A rod's rear end slides in a greased steel tube of 50 mm bore at up to 292 mm/s, and needs a bearing ring between them. The ring lives in a groove in the rod, 46.5 mm diameter and 24 wide, with 49 mm shoulders. Zero is the groove's front wall.

Two keys with 9 mm wide feet stand on opposite sides of the rod, from 7 mm rearward past the groove's end. A quarter turn from them, at 12 mm, is a 4 mm grease hole. Grease arrives through a 5 mm hole in the tube and must get through with the rod parked up to 6 mm off.

Side load reaches 1.1 kN. The tube's axis may be off the screw's by enough to use up 0.22 mm of diametral play, and the ring mustn't force the rod across. We'll fit 500 a year.

The ring has to pass a 49 mm shoulder and close into a 46.5 mm groove, so it must spring. Acetal does that and slides well on greased steel. It is turned from tube, then milled.

Outside it measures 49.75 mm. The 0.25 mm of play in the tube is just more than the 0.22 mm of misalignment. It is 23.8 mm long in the 24 mm groove. Pressure is 1,100 / (49.75 × 23.8) = 0.9 MPa. When the load points at the ring's 9.4 mm gap, less of it bears: 1,100 / (40.35 × 23.8) = 1.1 MPa.

A 9.4 mm gap splits it at one key. Opposite, a notch of the same width starts 6.7 mm from the front and leaves the ring joined ahead of the second key. The keys thus stop it turning, and its grease port stays over the rod's hole. The port is 8 mm wide: its 4 mm radius plus the tube hole's 2.5 mm still overlap at 6 mm off.

CAD program (CadQuery, mm):

```python
"""Guide ring. It springs open at one key and is notched for the other, so its grease port stays on top.

Zero is the ring's own front face, 0.1 mm behind the groove's front wall; z points to the rear and y up.
"""

import cadquery as cq

RUN = 0.1  # play at each end of the ring in its groove; a key's foot has twice this on each side
EDGE = 0.5  # chamfer on edges
POSE = 3
BUMPER_T = 6
BUMPER_SEAT = 1
STOP_RING_L = 7.5
STOP_RING_GAP = 1.5
FLOOR_X = 182  # closed end of the motor's hollow rotor, from the front of the actuator's flange
STOP_RING_X = FLOOR_X - STOP_RING_GAP - STOP_RING_L
REAR_STOP_X = STOP_RING_X + BUMPER_SEAT
NUT_L = 55
NUT_RING_L = 6
BELL_END_X = REAR_STOP_X - BUMPER_T - POSE
NUT_X = BELL_END_X - NUT_RING_L - NUT_L
GUIDE_RING_AT, GUIDE_RING_W, GUIDE_RING_BORE = 26, 24, 46.5  # the first is from the front of the screw's nut, which sits in the rod
GUIDE_RING_PLAY = 0.25  # more than the 0.22 that misalignment can use up, so the ring doesn't force the rod across
GUIDE_KEY_AT = 42
GUIDE_KEY_H = 9
GUIDE_KEY_R = 18.5
GUIDE_FOOT_L = 18
GUIDE_FOOT_W = 9
LUBE_PORT_D = 8
TUBE_BORE = 50
NIPPLE_X = 22
GREASING_STROKE = 120  # with the rod parked this far forward, within 6 mm, the ring's port joins the tube's grease hole to the rod's; the actuator's grease drain is open meanwhile
LUBE_AT = NIPPLE_X + GREASING_STROKE - NUT_X


def keyway(plane, length, width, depth):
    """A round-ended pocket that rises from its floor on the plane."""
    return cq.Workplane(plane).slot2D(length, width).extrude(depth)


def side_plane(radius, z, side=1):
    return cq.Plane(origin=(side * radius, 0, z), xDir=(0, 0, 1), normal=(side, 0, 0))


GUIDE_RING_L, GUIDE_RING_GAP = GUIDE_RING_W - 2 * RUN, GUIDE_FOOT_W + 4 * RUN
GUIDE_NOTCH_AT = GUIDE_KEY_AT - GUIDE_FOOT_L / 2 - GUIDE_RING_AT - 3 * RUN
LUBE_PORT_AT = LUBE_AT - GUIDE_RING_AT - RUN

gap = (
    cq.Workplane("XY")
    .box(TUBE_BORE, GUIDE_RING_GAP, GUIDE_RING_L, centered=(False, True, False))
    .translate((-TUBE_BORE, 0, 0))
)
notch = keyway(side_plane(GUIDE_KEY_R, GUIDE_NOTCH_AT + GUIDE_RING_L / 2), GUIDE_RING_L, GUIDE_RING_GAP, GUIDE_KEY_H)
lube_port = (
    cq.Workplane("XZ", origin=(0, 0, LUBE_PORT_AT))
    .circle(LUBE_PORT_D / 2)
    .extrude(-TUBE_BORE / 2)
)

guide = (
    cq.Workplane("XY")
    .circle((TUBE_BORE - GUIDE_RING_PLAY) / 2)
    .extrude(GUIDE_RING_L)
    .edges("%CIRCLE")
    .chamfer(EDGE)
    .faces(">Z")
    .workplane()
    .hole(GUIDE_RING_BORE)
    .cut(gap)
    .cut(notch)
    .cut(lube_port)
)

result = guide
```
